- One of the two long upper members of a bench machine's open frame. Positions are from the middle of its length.
- A post, 30 x 30 mm, stands under it at each of ±385 mm. A cross rail of the same section butts against its inner face at ±385 mm, level with it.
- Posts and cross rails have an M8 thread in the middle of their end faces. The M8 button-head screws have heads 14 mm across and take a 5 mm key. They must be tightened after the frame is squared up.
- The posts' outer faces lie at ±400 mm; nothing may pass ±405 mm.
- A bought cap closes each end. Its peg is 8 mm long and 7.08 mm over the barbs.
- Load: up to 180 N down from one cross rail.
- Indoor lab, wiped clean. 100 a year.

Post and cross rail meet this member at the same place, so the load goes straight down into the post and hardly bends it. What matters is joining both there and still reaching the screws.

Slotted 30 x 30 profile in 6063-T6, sawn to 800 mm, does this without brackets. The heads of the M8 screws slide along inside its slots, which are 16.5 mm wide behind the lips. At ±385 mm two 6.5 mm holes cross right through the bar, one upright and one level. A 5 mm key measures 5.8 mm over its corners, so it passes through to each screw.

The ends need no thread, as nothing is screwed to them. The 6.8 mm core is reamed to 7 mm for the cap's barbs, 10 mm deep. That takes the 8 mm peg and stops short of the key holes, which begin 11.75 mm from the end.

CAD program (CadQuery, mm):

```python
"""Top rail, drawn on end: z runs along it from the middle of its length, and y points up in the frame."""

import math
import cadquery as cq

RIGHT = "YZ"
BACK = "XZ"
SIDES = (-1, 1)
TAP_DRILL = {3: 2.5, 4: 3.3, 5: 4.2, 6: 5.0, 8: 6.8}
PROFILE, PROFILE_R = 30, 2
SLOT_W, SLOT_LIP, SLOT_INSIDE, SLOT_DEEP = 8.2, 1.6, 16.5, 9.5
WEB, CORNER_VOID, CORNER_WALL = 1.4, 4.2, 1.3
CORE_D, KEY_HOLE = TAP_DRILL[8], 6.5
FRAME_L = 800
HALF = PROFILE / 2
POST_X = FRAME_L / 2 - HALF
CAP_SEAT = (7, 10)


def profile_bar(length):
    core, web = HALF - SLOT_DEEP, WEB / math.sqrt(2)
    half = [(SLOT_W / 2, HALF), (SLOT_W / 2, HALF - SLOT_LIP), (SLOT_INSIDE / 2, HALF - SLOT_LIP), (SLOT_INSIDE / 2, SLOT_INSIDE / 2 + web), (core - web, core)]
    slot = (
        cq.Workplane("XY")
        .polyline(half[::-1] + [(-x, y) for x, y in half])
        .close()
        .extrude(length / 2, both=True)
    )
    void_pitch = PROFILE - 2 * CORNER_WALL - CORNER_VOID
    voids = (
        cq.Workplane("XY")
        .rarray(void_pitch, void_pitch, 2, 2)
        .rect(CORNER_VOID, CORNER_VOID)
        .extrude(length / 2, both=True)
        .edges("|Z")
        .fillet(0.8)
    )
    bar = cq.Workplane("XY").box(PROFILE, PROFILE, length).edges("|Z").fillet(PROFILE_R)
    for i in range(4):
        bar = bar.cut(slot.rotate((0, 0, 0), (0, 0, 1), 90 * i))
    bar = bar.cut(voids)
    return bar.cut(cq.Workplane("XY").circle(CORE_D / 2).extrude(length / 2, both=True))


length = FRAME_L
# (along the bar, side that the key comes from)
key_holes = [(s * POST_X, side) for s in SIDES for side in (RIGHT, BACK)]

bar = profile_bar(length)

seat_d, seat_depth = CAP_SEAT
for s in SIDES:
    seat = cq.Workplane("XY", origin=(0, 0, s * length / 2)).circle(seat_d / 2).extrude(-s * seat_depth)
    bar = bar.cut(seat)

for z, side in key_holes:
    bar = bar.cut(cq.Workplane(side, origin=(0, 0, z)).circle(KEY_HOLE / 2).extrude(PROFILE, both=True))

result = bar
```
